- Softens the last contact when an air slide's end plate comes fully home against the cylinder body.
- Datum: rear face of the end plate, on the axis of the bumper's hole.
- Hole: 5 mm in diameter and 5 mm long, then an 8 mm counterbore, 5 mm deep, open to the front.
- Tooling may lie flat on the plate's front, so nothing may stand out there.
- With the table home, the body's face is 2 mm behind the plate. It offers a flat spot 8.6 mm in diameter, between two cylinder mouths.
- Pressed home by up to 211 N, with a knock of up to 110 mJ; another soft stop, of 2,500 N/mm, can arrive at the same point and share the knock.
- Must go in by hand and stay in without glue.
- One a unit, 2,000 a year.

The 2 mm gap sets the head's thickness, and the flat spot sets its diameter: 8 mm just stays clear of the cylinder mouths. With its edge broken by 0.5 mm, the face is 7 mm across, so 211 N presses it with 5.5 MPa, which suits TPU.

The knock presses harder. In TPU of 95 Shore A (E = 50 MPa) the head gives about 50 x 38.5 / 2 = 960 N/mm. Shared with the other stop, push and knock squeeze it by 0.32 mm, with 310 N or 8 MPa, which TPU still bears. Alone it would be squeezed by 0.75 mm, over a third of its thickness, with 720 N or 19 MPa. That is too much for every stroke, so the other stop must be set to arrive no later than the bumper.

The stem is 5.2 mm in a 5 mm hole, so it grips. Behind the 5 mm of wall a barb of 5.8 mm springs out in the counterbore and holds the bumper without glue. The barb starts 0.1 mm beyond the wall, so it can open fully, and it is tapered to lead in. It ends 6.6 mm from the plate's rear face, well below the front.

Injection moulding makes it in one shot, parted at the edge of the head. TPU is elastic enough for the barb to strip out of the plain core, so the mould needs no slides.

CAD program (CadQuery, mm):

```python
"""End bumper.

Origin: middle of the head's face toward the body, 2 mm behind the end plate's rear face; z points forward, into the plate.
"""

import cadquery as cq

LEAD_IN = 0.5
MOULD_PLAY = 0.1  # lengthwise, between the plate's wall and the barb
HOME_GAP = 2  # between body and end plate with the table home
PLATE_T = 10
END_BUMPER_D = 8
END_BUMPER_HOLE = 5
END_BUMPER_SINK = 5
BARB_D, BARB_L = 5.8, 1.5  # the end bumper's barb springs out in the counterbore
PU_GRIP = 0.2  # the stem is this much larger than its hole

head, stem = END_BUMPER_D / 2, (END_BUMPER_HOLE + PU_GRIP) / 2
barb = HOME_GAP + PLATE_T - END_BUMPER_SINK + MOULD_PLAY

# (radius, z) of the turned piece
result = (
    cq.Workplane("XZ")
    .polyline([(0, 0), (head - LEAD_IN, 0), (head, LEAD_IN), (head, HOME_GAP), (stem, HOME_GAP), (stem, barb),
               (BARB_D / 2, barb), (stem - LEAD_IN, barb + BARB_L), (0, barb + BARB_L)])
    .close()
    .revolve(360, (0, 0), (0, 1))
)
```
